The piece that actually shapes the flare: it is pressed into a soft tube and mustn't turn on it while the screw above turns. Datum: the lower end of the screw's stem, in mm.

- Seats are 90° included, with mouths from 6.2 to 19.6. The smallest tube has a bore of 3.3.
- The stem is 9.8 across and plain for 11 up from its end; above that the thread is wider.
- The stem has a groove 8.2 across and 1.3 wide, centred 3 up, for a DIN 7993 B10 snap ring (0.8 wire, 10.8 across when free). The ring must let the cone be pushed on, then lift it.
- A 6 mm ball sits in the stem's end and stands out by 4.7. It carries up to 8.5 kN.
- Frame legs stand 31.5 apart.
- 20,000 a year; thousands of flares each.

To stand still on the tube, the cone must meet the turning screw at a small radius. The ball runs in the 118° drill point of the socket and touches it only 1.5 mm from the axis, so little torque comes through.

The socket is 10 mm for the 9.8 mm stem, with a groove 10.8 mm across for the ring. Its mouth opens to 11.8 mm, so pushing the cone on squeezes the ring shut until it snaps out. The top ends 7.2 mm up the stem, short of the thread.

The body is 22.5 mm across and covers the largest seat by almost 1.5 mm all round. The tip is blunted to 1.2 mm, which still enters the smallest tube. I turn it from 42CrMo4 bar, harden it to about 54 HRC against wear, grind the point smooth, and blacken it.

The model, in FreeCAD:

```python
"""Cone. z runs up from the sharp apex, before blunting; the stem's end, the brief's datum, is at STEM_Z."""

from math import radians, sin, tan
import FreeCAD as App
import Part
from FreeCAD import Vector

RING_Z = 3
RING_D = 10.8
RING_GROOVE_WIDTH = 1.3
BALL_D, CUP_DEPTH, SEAT_ANGLE = 6, 1.3, 118  # the greased thrust ball lies in a cup in the stem and runs in the socket's drill point
CONE_D, CONE_HEIGHT, CONE_EDGE, CONE_TIP_D = 22.5, 23.2, 0.7, 1.2
SOCKET_D, SOCKET_MOUTH = 10, 11.8
STEM_Z = 16  # the stem's end in the socket
SEAT_SLOPE = tan(radians(90 - SEAT_ANGLE / 2))
BALL_LIFT = BALL_D / 2 / sin(radians(SEAT_ANGLE / 2))  # from a seat's apex to the ball's centre
BALL_Z = STEM_Z + CUP_DEPTH - BALL_D / 2
SOCKET_APEX = BALL_Z - BALL_LIFT

tip, body, socket, mouth = CONE_TIP_D / 2, CONE_D / 2, SOCKET_D / 2, SOCKET_MOUTH / 2
profile = [
    (0, tip), (tip, tip), (body, body), (body, CONE_HEIGHT - CONE_EDGE), (body - CONE_EDGE, CONE_HEIGHT), (mouth, CONE_HEIGHT),
    (socket, CONE_HEIGHT - (mouth - socket)), (socket, SOCKET_APEX + socket * SEAT_SLOPE), (0, SOCKET_APEX),
]
ring_groove = Part.makeCylinder(RING_D / 2, RING_GROOVE_WIDTH, Vector(0, 0, STEM_Z + RING_Z - RING_GROOVE_WIDTH / 2))
outline = Part.makePolygon([Vector(r, 0, z) for r, z in profile + profile[:1]])
cone = Part.Face(outline).revolve(Vector(0, 0, 0), Vector(0, 0, 1), 360).cut(ring_groove)

result = cone
Part.show(result)
```
